A robot's head, 13 kg with its load, travels 400 mm along this fixed beam, and its needles hang 181 mm in front. Datum: the middle of the vertical front face that carries the guides. Two 15 mm profile rails, 540 long, lie 56 apart on that face. A NEMA 23 motor 76 long (pilot 38.1, holes on 47.14) stands behind it at x 255 and drives a belt whose idler sits at x −255, with 5 mm of take-up. The beam rests on two posts at x ±279, each with M8 threads 62.5 behind and 13.5 in front of the face. A 4 mm dowel stands 53 behind it in the left post and 4 in front of it in the right. A stop block at each end of the travel is held by two M4 screws at x ±279, 31 above and below the middle. A home sensor sits on the face, its lead passing through at x −232 and its M3 screw at x −238.5. Cables rise out of both posts, and those for the head come up the left one and leave through the top. There a drag chain is held by two M3 screws at x −237, 44 and 68 behind the face. Covers close the rear and both ends; the whole may be 580 long. 200 are needed a year.

The motor must hide behind the guide face, which suggests a channel open to the rear. The section is extruded in 6063-T6: a web 10 thick, 100 high overall, with flanges 8 thick reaching 94 back. The motor ends 86 behind the face, so it lies inside them. Lips reach 28 forward and give the posts' front screws a seat.

With about 4×10⁶ mm⁴, 125 N at midspan bends it 125 x 558³ / (48 x 69,000 x 4×10⁶) = 0.002 mm. An open channel is much weaker in twist, and the needles overhang, so twist has to be measured.

Rail seats 3 deep, motor bore and idler slot are cut in one set-up, which keeps belt and rails parallel. The left dowel hole is round. The right one is a slot along the beam, so it squares the beam without fighting the posts' spacing. Holes in the top flange let a driver reach the M8 screws.

The part in CadQuery (millimetres):

```python
"""Beam."""

import cadquery as cq

X_STROKE = 400
BASE_W = 580
SHEET = 1.5
DECK_T = 10
MOTOR_HOLES = 47.14
MOTOR_PILOT = 38.1
RAIL_W, RAIL_PITCH, RAIL_L = 15, 40, 540
SEAT_DEPTH = 3
RAIL_GAUGE = 56
CHANNEL_W = 26
SADDLE_L = 120
SENSOR_AHEAD, SENSOR_SCREW, IDLER_AHEAD, OVERTRAVEL = 32, 6.5, 55, 2
BUFFER_H = 10
STOP_AHEAD = SADDLE_L / 2 + OVERTRAVEL + BUFFER_H
STOP_AT, STOP_SCREWS = 7, 62
IDLER_SCREWS = 34
TAKE_UP = 5
X_MOTOR_X = 255
X_NEAR = X_MOTOR_X - X_STROKE / 2
X_MIDDLE, X_HOME = X_NEAR + X_STROKE / 2, X_NEAR + X_STROKE
X_IDLER = X_HOME + IDLER_AHEAD
POST_Y = 157.5
POST_TOP_X, POST_SCREWS, POST_DOWELS, DOWEL_FLOAT = 279, 76, 57, 2
BEAM_H = 100
BEAM_FRONT = 28
END_COVER_T = 3
WEB_Y = 182
BEAM_L = BASE_W - 2 * END_COVER_T
FLANGE_REAR = -94
FLANGE_T = 8
FLANGE_LIP = 4
COVER_LAP = 12
BEAM_COVER_XS = (-278, -93, 93, 278)
END_SCREWS = [(-76, 46), (-24, 46), (-5, 36), (-76, -46), (-5, -38)]
CHAIN_SCREW_AT, CHAIN_SCREWS = 20, (-12, 12)
X_CHAIN_AT = (-217, 126)
PITCH = {3: 0.5, 4: 0.7, 5: 0.8, 6: 1, 8: 1.25}
CLEAR = {3: 3.4, 4: 4.5, 5: 5.5, 6: 6.6, 8: 9}
LEAD_IN = 0.5
BOTH = (-1, 1)


def pair(spacing, middle=0):
    return middle - spacing / 2, middle + spacing / 2


def pad(xs, ys, zs, radius):
    """A rounded rectangle, extruded from one height to another."""
    return (
        cq.Workplane("XY", origin=(sum(xs) / 2, sum(ys) / 2, zs[0]))
        .rect(abs(xs[1] - xs[0]), abs(ys[1] - ys[0]))
        .extrude(zs[1] - zs[0])
        .edges("|Z")
        .fillet(radius)
    )


def rail_holes(length):
    return int((length - 12) // RAIL_PITCH) + 1


def cut_axis_seats(body):
    """All that is cut from the beam's web for the belt axis; origin where the motor's shaft meets the front face, x toward the idler."""
    front = cq.Workplane(cq.Plane(origin=(X_MOTOR_X, 0, 0), xDir=(-1, 0, 0), normal=(0, 1, 0)))

    rails = (
        front.pushPoints([(X_MIDDLE, y) for y in pair(RAIL_GAUGE)])
        .rect(RAIL_L + 7, RAIL_W + 0.1)
        .extrude(-SEAT_DEPTH)
        .edges("|Y")
        .fillet(3.5)
    )
    rail_screws = (
        front.center(X_MIDDLE, 0)
        .rarray(RAIL_PITCH, RAIL_GAUGE, rail_holes(RAIL_L), 2)
        .circle(3 / 2)
        .extrude(-DECK_T)
    )
    channel_l = X_IDLER + 15
    channel = (
        front.center(channel_l / 2, 0)
        .rect(channel_l, CHANNEL_W)
        .extrude(-SEAT_DEPTH)
        .edges("|Y")
        .fillet(6)
    )
    pilot = front.circle((MOTOR_PILOT + 0.1) / 2).extrude(-DECK_T)
    # guides the idler pin's collar
    take_up = front.center(X_IDLER - 1, 0).slot2D(TAKE_UP + 10.3, 10.3).extrude(-DECK_T)

    screws = [(x, y) for x in pair(MOTOR_HOLES) for y in pair(MOTOR_HOLES)]
    screws += [(X_IDLER, y) for y in pair(IDLER_SCREWS)]
    stops = (X_NEAR - STOP_AHEAD - STOP_AT, X_HOME + STOP_AHEAD + STOP_AT)
    screws += [(x, y) for x in stops for y in pair(STOP_SCREWS)]
    screw_holes = front.pushPoints(screws).circle(4 / 2).extrude(-DECK_T)

    sensor_x = X_HOME + SENSOR_AHEAD
    sensor_lead = front.pushPoints([(sensor_x, 0)]).circle(5.5 / 2).extrude(-DECK_T)  # the sensor's lead
    sensor_screw = front.pushPoints([(sensor_x + SENSOR_SCREW, 0)]).circle(3 / 2).extrude(-DECK_T)

    for tool in (rails, rail_screws, channel, pilot, take_up, screw_holes, sensor_lead, sensor_screw):
        body = body.cut(tool)
    return body


def beam_section():
    top, lap = BEAM_H / 2, FLANGE_REAR + COVER_LAP
    half = [(0, top - FLANGE_LIP), (BEAM_FRONT, top - FLANGE_LIP), (BEAM_FRONT, top), (lap, top), (lap, top - SHEET), (FLANGE_REAR, top - SHEET),
            (FLANGE_REAR, top - FLANGE_T), (-DECK_T, top - FLANGE_T)]
    return half + [(y, -z) for y, z in reversed(half)]


BEAM_POST_YS = pair(POST_SCREWS, POST_Y - WEB_Y)
BEAM_COVER_Y = FLANGE_REAR + COVER_LAP / 2
DUCT_SLOT, CHAIN_SLOT = ((265, 282), (-46, -13)), ((-276, -253), (-73, -37))  # cable ways

top = BEAM_H / 2
beam = cq.Workplane("YZ").polyline(beam_section()).close().extrude(BEAM_L / 2, both=True)
beam = cut_axis_seats(beam)

# through both flanges: lets a driver reach the post screws
beam = beam.cut(
    cq.Workplane("XY")
    .pushPoints([(side * POST_TOP_X, y) for side in BOTH for y in BEAM_POST_YS])
    .circle(CLEAR[8] / 2)
    .extrude(top, both=True)
)
# cover screws, in both flanges
beam = beam.cut(
    cq.Workplane("XY")
    .pushPoints([(x, BEAM_COVER_Y) for x in BEAM_COVER_XS])
    .circle(3 / 2)
    .extrude(top, both=True)
)

for side in BOTH:
    beam = beam.cut(pad([side * x for x in DUCT_SLOT[0]], DUCT_SLOT[1], (-top, FLANGE_T - top), 5.5))
    end = cq.Workplane("YZ", origin=(side * BEAM_L / 2, 0, 0))
    beam = beam.cut(end.pushPoints(END_SCREWS).circle(3 / 2).extrude(-side * 6))
    beam = beam.cut(end.pushPoints(END_SCREWS).circle((3 - PITCH[3]) / 2).extrude(-side * (6 + 3 * PITCH[3])))

left, right = pair(POST_DOWELS, POST_Y - WEB_Y)
beam = beam.cut(cq.Workplane("XY", origin=(-POST_TOP_X, left, -top)).circle(4.02 / 2).extrude(FLANGE_T))
lead_in = cq.Solid.makeCone(4.02 / 2 + LEAD_IN, 4.02 / 2, LEAD_IN, cq.Vector(-POST_TOP_X, left, -top), cq.Vector(0, 0, 1))
beam = beam.cut(cq.Workplane(obj=lead_in))
# the right post's dowel squares the beam, and is free along it
beam = beam.cut(
    cq.Workplane("XY", origin=(POST_TOP_X, right, -top))
    .slot2D(DOWEL_FLOAT + 4.04, 4.04)
    .extrude(FLANGE_LIP)
)

beam = beam.cut(pad((-POST_TOP_X - 5, CHAIN_SLOT[0][1]), CHAIN_SLOT[1], (top - FLANGE_T, top), 5.5))
beam = beam.cut(
    cq.Workplane("XY", origin=(0, 0, top))
    .pushPoints([(X_CHAIN_AT[0] - CHAIN_SCREW_AT, X_CHAIN_AT[1] - WEB_Y + y) for y in CHAIN_SCREWS])
    .circle(3 / 2)
    .extrude(-FLANGE_T)
)

result = beam
```
